A spray head needs a housing for its disc motor, 30 mm in diameter and 33 mm long, which is fixed by two M3 screws 19 mm apart in its lower end and whose 5 mm shaft leaves downward through a 5 × 11 × 4 mm lip seal. A cap above takes the top 5 mm of the motor and a shroud closes the lower end; both have M3 screws at 60°, 180° and 300° on a 19 mm radius, and a 3 mm liquid port at 0° on the same radius, sealed by 3 × 1.5 mm O-rings. The housing must carry 2.5 L/min of pesticide from port to port, keep it off the motor and shed motor heat, and 800 are needed each year.

Heat and chemicals point to anodised aluminium. I saw the body from a fluted 6061-T6 extrusion, 46 mm across, so the cooling flutes cost no machining.

It is 33 mm high with a 5 mm floor, leaving 28 mm of motor inside and 5 mm for the cap. The 30.4 mm bore leaves a 7.8 mm wall, thick enough for the M3 threads at both ends and for a 3 mm channel drilled right through. At 2.5 L/min the liquid runs there at 5.9 m/s.

Each end of the channel has an O-ring seat 6.2 mm wide and 1.2 mm deep, which squeezes the ring by 0.3 mm. Only 0.9 mm of wall remains outside the seat, so the 0.8 mm flutes stop for 48° around it. The floor holds the lip seal and the countersunk motor screws. A 2.5 mm drain through the wall lets out whatever passes the seal. The motor's end lies flat on the floor and would shut in the 1 mm space above the seal, which would send a leak up the shaft into the motor, so a groove 4 mm wide and 1 mm deep runs under it from the seal's bore to the drain. The drain's underside is 0.1 mm below the groove's bottom, so no sill holds the liquid back. The groove clears the nearer motor screw's hole by 1 mm, and is milled through the bore with a 4 mm cutter that reaches 29 mm down.

CAD program (CadQuery, mm):

```python
"""Nozzle body."""

import math
import cadquery as cq


class Drill:
    def __init__(self, at, along, d, depth, tap=0, tap_depth=0, ream=0, countersink=0):
        self.at, self.along, self.d, self.depth = at, along, d, depth
        self.tap, self.tap_depth, self.ream, self.countersink = tap, tap_depth, ream, countersink


UP = (0, 0, 1)
DOWN = (0, 0, -1)
PITCH = {3: 0.5, 4: 0.7, 5: 0.8, 6: 1, 12: 1.75}
CORE = {3: 2.5, 4: 3.3, 5: 4.2}
CLEAR = {3: 3.4, 4: 4.5, 5: 5.5}
M3_COUNTERSINK = 6.8


def sin(degrees):
    return math.sin(math.radians(degrees))


def cos(degrees):
    return math.cos(math.radians(degrees))


def tan(degrees):
    return math.tan(math.radians(degrees))


def polar(radius, degrees):
    return radius * cos(degrees), radius * sin(degrees)


def tapped(at, along, size, depth):
    """A tapped hole, drilled three pitches deeper than its thread."""
    return Drill(at, along, CORE[size], depth + 3 * PITCH[size], size, depth)


NOZZLE_D, NOZZLE_H, NOZZLE_BORE, NOZZLE_FLOOR, NOZZLE_RING = 46, 33, 30.4, 5, 19
NOZZLE_FLUTES, NOZZLE_FLUTE, NOZZLE_PLAIN = 27, (2, 0.8), 48  # the wall is left plain over so many degrees at the channel
NOZZLE_GROOVE = (4, 1, 13)  # under the motor, from the seal's bore to the drain: width, depth, and how far from the axis the cutter runs
NOZZLE_DRAIN = Drill((*polar(NOZZLE_D / 2, 120), NOZZLE_FLOOR - NOZZLE_H - NOZZLE_GROOVE[1] + 1.15), (*polar(-1, 120), 0), 2.5, 8.5)  # its underside is 0.1 below the groove
NOZZLE_ANGLES = (60, 180, 300)
CHANNEL_D = 3
CHANNEL_SEAL = (6.2, 1.2)
SPINNER_SCREWS = [(0, 9.5), (0, -9.5)]
LIP_SEAL = (11, 4)
NOZZLE_HOLES = [*[tapped((*polar(NOZZLE_RING, a), z), way, 3, 8) for a in NOZZLE_ANGLES for z, way in ((0, DOWN), (-NOZZLE_H, UP))],
                Drill((NOZZLE_RING, 0, 0), DOWN, CHANNEL_D, NOZZLE_H + 1)]
SPINNER_HOLES = [Drill((x, y, -NOZZLE_H), UP, CLEAR[3], NOZZLE_FLOOR + 1, countersink=M3_COUNTERSINK) for x, y in SPINNER_SCREWS]


def round_piece(points):
    """A round piece about Z, from the (radius, z) points of its half section."""
    return cq.Workplane("XZ").polyline(points).close().revolve(360, (0, 0), (0, 1))


def drill(body, holes):
    """Cuts drilled holes, with their points, in the body. Threads are plain, at the major diameter."""
    for h in holes:
        r, mouth = (h.ream or h.d) / 2, max(h.tap, h.ream, h.d) / 2
        steps = [(mouth, -0.01), (mouth, h.tap_depth), (r, h.tap_depth)] if h.tap else [(r, -0.01)]
        if h.countersink:
            steps = [(h.countersink / 2, -0.01), (h.countersink / 2, 0), (r, h.countersink / 2 - r)]
        cutter = round_piece([(0, -0.01), *steps, (r, h.depth), (0, h.depth + r / tan(59))])
        place = cq.Plane(origin=h.at, normal=h.along).location
        body = body.cut(cq.Workplane(obj=cutter.val().moved(place)))
    return body


NOZZLE_ROOM = [(NOZZLE_BORE / 2 + 0.3, 0), (NOZZLE_BORE / 2, -0.3), (NOZZLE_BORE / 2, NOZZLE_FLOOR - NOZZLE_H), (LIP_SEAL[0] / 2, NOZZLE_FLOOR - NOZZLE_H), (LIP_SEAL[0] / 2, -NOZZLE_H)]


def nozzle_flutes():
    flute = cq.Workplane("XY").box(2 * NOZZLE_FLUTE[1], NOZZLE_FLUTE[0], 2 * NOZZLE_H + 2).edges("|Z").fillet(0.5).val()
    return (
        cq.Workplane("XY")
        .polarArray(NOZZLE_D / 2, NOZZLE_PLAIN / 2, 360 - NOZZLE_PLAIN, NOZZLE_FLUTES)
        .eachpoint(lambda loc: flute.moved(loc))
    )


def make_nozzle_body():
    body = cq.Workplane("XY").circle(NOZZLE_D / 2).extrude(-NOZZLE_H).cut(nozzle_flutes())
    body = body.cut(round_piece([(0, 0), *NOZZLE_ROOM, (0, -NOZZLE_H)]))
    for z in (0, -NOZZLE_H):
        seal = cq.Workplane("XY", origin=(NOZZLE_RING, 0, z)).circle(CHANNEL_SEAL[0] / 2).extrude(CHANNEL_SEAL[1], both=True)
        body = body.cut(seal)
    groove = (
        cq.Workplane("XY", origin=(*polar(NOZZLE_GROOVE[2] / 2, 120), NOZZLE_FLOOR - NOZZLE_H))
        .slot2D(NOZZLE_GROOVE[2] + NOZZLE_GROOVE[0], NOZZLE_GROOVE[0], 120)
        .extrude(NOZZLE_GROOVE[1], both=True)
    )
    body = body.cut(groove)
    return drill(body, [*NOZZLE_HOLES, *SPINNER_HOLES, NOZZLE_DRAIN])


result = make_nozzle_body()
```
